The upper hinge pin of a steel cabinet door has to retract by finger, without tools, so that the door can be lifted off. It must stay with the door when retracted.

Heights are from the underside of a guide fixed inside the door, on the pin's axis:
- guide: lower leg 0 to 1.5 mm with a 4.3 mm hole; upper leg's top at 11 mm with a 5.9 mm hole
- door's top edge: 29.6 to 30.5 mm, 4.3 mm hole
- cabinet frame: 33 to 33.9 mm, 4.3 mm hole

All holes lose 0.14 mm to paint. A spring 5.5 mm outside and 4.5 mm inside, 21 mm long when free and 0.5 N/mm, stands on the lower leg and must keep the pin up in the frame. Pulled down, the pin must come level with the top of the door's edge and stop there.

The guide reaches 9.8 mm to the right of the axis, and a cable mount starts at 20.7 mm. The door's edge closes off the left. A 50 N tug beside the hinge may fall on this pin alone. Indoors; 3,000 a year.

Pin and handle are one piece of 4 mm wire, so there is no joint to work loose. The 23MnB4 wire bends cold; the grooves and end chamfers are turned, and zinc plating keeps off rust.

The pin reaches 38 mm above the guide's underside, 4.1 mm past the frame's sheet. Pulled down 7.5 mm, its tip is at 30.5 mm, level with the door's edge.

Two grooves, 3.2 mm in diameter, take snap-on clips. The one at 18.5 mm holds the spring 4 mm compressed, for 2 N, and lands on the guide at 11 mm after the 7.5 mm pull. The one at 29 mm stops under the door's edge, so the spring cannot push the pin out.

The handle turns right on a 6 mm radius, 10 mm below the guide. It reaches 20 mm, past the guide, so a finger can press on it from above.

A 50 N tug acts 3.4 mm above the door's edge, measured between the middles of the two sheets. At the upper groove that gives 50 × 3.4 / (π × 3.2³ / 32) = 53 MPa, which is low for this steel.

The part in build123d (millimetres):

```python
"""Hinge pin. Bent to a finger handle; one clip takes the spring, the other stops under the door's edge."""

from math import radians, sin
from build123d import *

HEIGHT = 320
UNDERSIDE = 8  # height of the cabinet's underside; it cancels out of the pin's sizes
MID = UNDERSIDE + HEIGHT / 2
SHEET = 0.91
FRAME = 24
OPEN_Z = HEIGHT / 2 - FRAME
DOOR_GAP = 2.5
DOOR_Z = OPEN_Z - DOOR_GAP
PIN_D = 4
PIN_LENGTH = 38
PIN_GROOVE = 18.5
HANDLE_L, HANDLE_DROP, HANDLE_R = 20, 10, 6
CLIP_D, CLIP_T = 3.2, 0.6  # DIN 6799
GUIDE_Z = MID + OPEN_Z + 5 - PIN_LENGTH
CLIP_ZS = PIN_GROOVE, MID + DOOR_Z - SHEET - CLIP_T - GUIDE_Z
CUT = Mode.SUBTRACT


def disc(d, z0, z1, at=((0, 0),), draft=0, mode=Mode.ADD, plane=Plane.XY):
    """Round bosses or holes of diameter d at z0, narrowing by the draft toward z1."""
    radii = (d / 2, d / 2 - abs(z1 - z0) * sin(radians(draft)))[:: 1 if z1 > z0 else -1]
    with Locations(plane.offset((z0 + z1) / 2)), Locations(*at):
        Cone(*radii, abs(z1 - z0), mode=mode) if draft else Cylinder(d / 2, abs(z1 - z0), mode=mode)


with BuildPart() as part:
    with BuildLine(Plane.XZ):
        FilletPolyline((0, PIN_LENGTH), (0, -HANDLE_DROP), (HANDLE_L, -HANDLE_DROP), radius=HANDLE_R)
    with BuildSketch(Plane.XY.offset(PIN_LENGTH)):
        Circle(PIN_D / 2)
    sweep()
    chamfer(part.faces().filter_by(GeomType.PLANE).edges(), 0.3)
    for z in CLIP_ZS:
        disc(PIN_D + 1, z - 0.1, z + CLIP_T, mode=CUT)
        disc(CLIP_D, z - 0.1, z + CLIP_T)

result = part.part
```
